In a pool robot, dirty water rises through a fixed collar into a lift-out filter basket, and this seal must keep it from slipping past the filter at that joint. With the collar's top as datum, the collar is 166.3 × 43.3 mm outside and 161.4 × 38.4 mm inside there, with corners of 7.2 mm radius outside and 4.7 mm inside, widens downward by 1° a side and stands 13 mm above the floor; the basket's duct surrounds it, 174.7 × 51.7 mm inside at that height with corners of 11.4 mm radius, also widening downward by 1°, and its foot comes to rest 8 mm below. The owner drops the basket in and pulls it out by hand many times a season, with grit about and in chlorinated water, while the seal stays on the collar; 20,000 are needed a year.

About 4.2 mm separates collar and basket, and the basket never lands in quite the same place. A flexible lip bridges such a gap with little force, where a solid ring would jam. EPDM suits the water, and the piece is pressed in one shot.

A sleeve 1 to 1.2 mm thick fits over the collar and folds across its top edge, which gives area for bonding and keeps the basket from pushing it down. A basket that is pulled out drags the lip upward, and then only the bond holds the seal, so the glue and its primer must suit EPDM and the collar's ABS, and last in chlorinated water, which soaked samples have to show.

From the top, a lip slopes down and outward at 33° from the vertical. Its tip, 4 mm below the collar's top, is nearly 0.6 mm larger a side than the duct, so it bears all round while the basket stands less than that off centre; nothing but the lip itself centres the basket there. Further off, a gap opens on one side and dirty water slips past, so guide ribs on the chassis must bring the basket's foot within 0.3 mm of centre, which leaves the lip a press of nearly 0.3 mm. The slope leads the basket on as it drops.

The slope has a price: the pressure inside the duct acts on the lip's upper face and tends to ease it off. The press must outweigh that small pressure, which a flow test has to show.

CAD program (CadQuery, mm):

```python
"""Throat seal. Sleeve on the tub's collar. Its lip slopes down and out, and leads the basket on. The collar's top lies at z = 40, its middle at x = 0, y = 101.5."""

import cadquery as cq

WALL = 2.5
HEAVY_WALL = 3
DRAFT = 1
RUN = 0.3
WELL_FROM = 40
WELL_TO = 163
TUB_Z = 24
INTAKE_Y = (WELL_FROM + WELL_TO) / 2
COLLAR_Z = 40
BASKET_Z = 32
THROAT_L = 168
THROAT_W = 45
THROAT_GAP, LIP_PRESS, LIP_H, LIP_T, LIP_SLOPE, SLEEVE_T = 3.5, 0.5, 4, 1.7, 33, 1.2  # a rubber lip on the tub's collar bears in the basket's throat


def throat(out, z0, z1, draft=DRAFT):
    """The duct that leads from the belly into the basket."""
    outline = cq.Sketch().rect(THROAT_L + 2 * out, THROAT_W + 2 * out).vertices().fillet(8 + out)
    return cq.Workplane("XY", origin=(0, INTAKE_Y, z0)).placeSketch(outline).extrude(z1 - z0, taper=draft)


FLOOR = TUB_Z + HEAVY_WALL

top, tip, out = COLLAR_Z + SLEEVE_T, COLLAR_Z - LIP_H, THROAT_GAP + LIP_PRESS
result = (
    throat(out, tip, top, LIP_SLOPE)
    .cut(throat(out - LIP_T, tip, COLLAR_Z - 1.5, LIP_SLOPE))
    .union(throat(SLEEVE_T - RUN - 0.5, COLLAR_Z, BASKET_Z + 1))
    .cut(throat(-RUN - 0.3, FLOOR, COLLAR_Z))
    .cut(throat(-RUN - 0.4 - WALL, COLLAR_Z - 1, top, 0))
)
```
